A robot vacuum's motor lies flat, but its gear train stands upright. This gear turns the corner and passes the drive on.

Datum: the point where the motor's axis crosses the gear's upright axis.

- Input: an acetal bevel pinion, 12 teeth, module 0.5, 20°, shifted +0.3. The reduction is 3:1.
- Output: an acetal spur wheel, 36 teeth, module 0.5, shifted -0.3, 12 mm away, from z = -1.6 to 0.4. The reduction is 3:1 again.
- It runs on a fixed steel pin of 2 mm, between bosses that end at z = -4.8 and z = 0.9.
- The motor gives 1 mN·m at 7,200 rpm and 3.5 mN·m at stall.
- Greased, with no later service.
- 200,000 a year, quiet, at low cost.

The ratios give 36 bevel teeth and a 12-tooth spur pinion. Moulding both as one piece saves a press fit and keeps them concentric. Nylon (PA6) runs against acetal on both sides, since unlike plastics wear less on each other.

The pinion is shifted +0.3, which strengthens its 12 thin-rooted teeth. At stall it carries 3.5 x 3 / 3 mm = 3.5 N, or about 12 MPa at the tooth root over the 2 mm face.

The bevel teeth stop at three quarters of their cone. Their highest point is then z = -2.0, and the spur wheel passes 0.4 mm above.

The bore is 2.2 mm. The length, from -4.7 to 0.7, leaves 0.1 mm below and 0.2 mm above.

The back is sunk 0.6 mm in a ring round the 6 mm hub. The gate sits there, so its stub cannot rub on the boss.

The part in build123d (millimetres):

```python
"""First gear. Bevel wheel and pinion; the origin is on the motor's axis."""

import functools
import math
from build123d import *

THIN = 1.4
DRAFT = 1
PLAY = 0.2
COLLAR_T = 0.6
MODULE, PRESSURE, BACKLASH, SHIFT = 0.5, 20, 0.05, 0.3
PINION_Z = 12
WHEEL_Z = 36
FACE_W = 2
GEAR_GAP = 0.3
PIN_D = 2
SPLIT = 38.5
BOX_TOP = 46.6
FIRST_BACK = 4.7
LEVELS = [36.9 + k * (FACE_W + GEAR_GAP) for k in range(3)]  # undersides of the three spur wheels
LEVELS += [BOX_TOP - THIN - PLAY - COLLAR_T]  # top of the last pinion, under its shaft's collar
GEAR_HUB_D = 6
WEB_SINK = 0.6
FIRST_TOE = 0.75
CUT = Mode.SUBTRACT


def polar(r, angle, centre=(0, 0)):
    return centre[0] + r * math.cos(math.radians(angle)), centre[1] + r * math.sin(math.radians(angle))


def lean(height, angle=DRAFT):
    return height * math.tan(math.radians(angle))


def places(spots):
    """Locations for (x, y) or (x, y, angle); the origin if there are none."""
    return [Location((s[0], s[1], 0), s[2] if len(s) > 2 else 0) for s in spots or [(0, 0)]]


def discs(d, *spots, bore=0):
    with BuildSketch() as s:
        with Locations(*places(spots)):
            Circle(d / 2)
            if bore:
                Circle(bore / 2, mode=CUT)
    return s.sketch


def outline(points):
    """A polygon through (x, y) or (x, y, corner radius)."""
    with BuildSketch() as s:
        Polygon(*[p[:2] for p in points], align=None)
        for p in points:
            if len(p) > 2:
                fillet(s.vertices().sort_by_distance((p[0], p[1], 0))[0], p[2])
    return s.sketch


def pad(sketch, start, end, draft=0, mode=Mode.ADD, plane=Plane.XY):
    """Extrudes a sketch from one height to another; with draft it narrows toward the end."""
    prism = extrude(sketch, amount=abs(end - start), dir=(0, 0, 1), taper=draft, mode=Mode.PRIVATE)
    add(plane.offset(start) * (prism if end > start else prism.mirror(Plane.XY)), mode=mode)


def turn(points, *spots, mode=Mode.ADD):
    """Revolves an (r, z) outline about an upright axis at each spot."""
    section = Plane.XZ * outline(points)
    for spot in spots or [(0, 0)]:
        revolve(Pos(spot[0], spot[1]) * section, Axis((spot[0], spot[1], 0), (0, 0, 1)), mode=mode)


def bore(d, mouth, end, *spots, lead=0.3, draft=0):
    """A cored hole with a lead-in at its mouth."""
    way = math.copysign(lead, end - mouth)
    turn([(0, mouth), (d / 2 + lead, mouth), (d / 2, mouth + way), (d / 2 - lean(abs(end - mouth), draft), end), (0, end)], *spots, mode=CUT)


def flank(module, count, shift):
    """(radius, half tooth angle) of an involute flank at its root, start, middle and tip."""
    angle = math.radians(PRESSURE)
    pitch = module * count / 2
    base, root, tip = pitch * math.cos(angle), pitch - module * (1.25 - shift), pitch + module * (1 + shift)
    thickness = module * (math.pi / 2 + 2 * shift * math.tan(angle)) - BACKLASH
    start = max(base, root)
    radii = (root, start, (start + tip) / 2, tip)
    rolls = [math.acos(min(base / r, 1)) for r in radii]
    return [(r, math.degrees(thickness / (2 * pitch) + math.tan(angle) - angle - math.tan(a) + a)) for r, a in zip(radii, rolls)]


@functools.cache
def spur(count, shift=0):
    """The outline of a spur gear, with a tooth on +x."""
    side, step = flank(MODULE, count, shift), 360 / count
    with BuildSketch() as s:
        with BuildLine():
            for k in range(count):
                up, down = ([polar(r, k * step + way * a) for r, a in side] for way in (-1, 1))
                for points in (up, down):
                    if side[1][0] > side[0][0]:
                        Line(*points[:2])
                    ThreePointArc(*points[1:])
                Line(up[3], down[3])
                Line(down[0], polar(side[0][0], (k + 1) * step - side[0][1]))
        make_face()
    return s.sketch


def bevel(module, count, mate, back, toe, shift=0):
    """A straight bevel wheel with its apex at the origin, its back at z = -back and a tooth on +x."""
    cone = math.atan2(count, mate)
    heel, out = Vector(module * count / 2, 0, -module * mate / 2), Vector(math.cos(cone), 0, math.sin(cone))
    tip, root = heel + out * module * (1 + shift), heel - out * module * (1.25 - shift)
    turn([(0, -back), (tip.X, -back), (tip.X, tip.Z), (toe * tip.X, toe * tip.Z), (toe * root.X, toe * root.Z), (0, toe * root.Z)])
    virtual = count / math.cos(cone)
    side = [polar(r, 180 / virtual - a) for r, a in flank(module, virtual, shift)]
    sections = []
    for size in (1.3, toe - 0.1):
        up, down = ([(heel + out * (u - module * virtual / 2) + Vector(0, way * v, 0)) * size for u, v in side] for way in (-1, 1))
        gap = [Edge.make_line(up[0], down[0]), *Wire.make_polygon([up[3], up[3] + out * 0.2, down[3] + out * 0.2, down[3]], close=False).edges()]
        for points in (up, down):
            gap.append(Edge.make_three_point_arc(*points[1:]))
            if side[0] != side[1]:
                gap.append(Edge.make_line(*points[:2]))
        sections.append(Wire(gap))
    with PolarLocations(0, count, start_angle=180 / count):
        add(Solid.make_loft(sections, ruled=True), mode=CUT)


with BuildPart() as p:
    bevel(MODULE, WHEEL_Z, PINION_Z, FIRST_BACK, FIRST_TOE, -SHIFT)
    pad(discs(12, bore=GEAR_HUB_D), -FIRST_BACK, WEB_SINK - FIRST_BACK, mode=CUT)
    pad(spur(PINION_Z, SHIFT), -FIRST_BACK + 1, LEVELS[1] - SPLIT)
    bore(PIN_D + PLAY, -FIRST_BACK, LEVELS[1] - SPLIT)

result = p.part
```
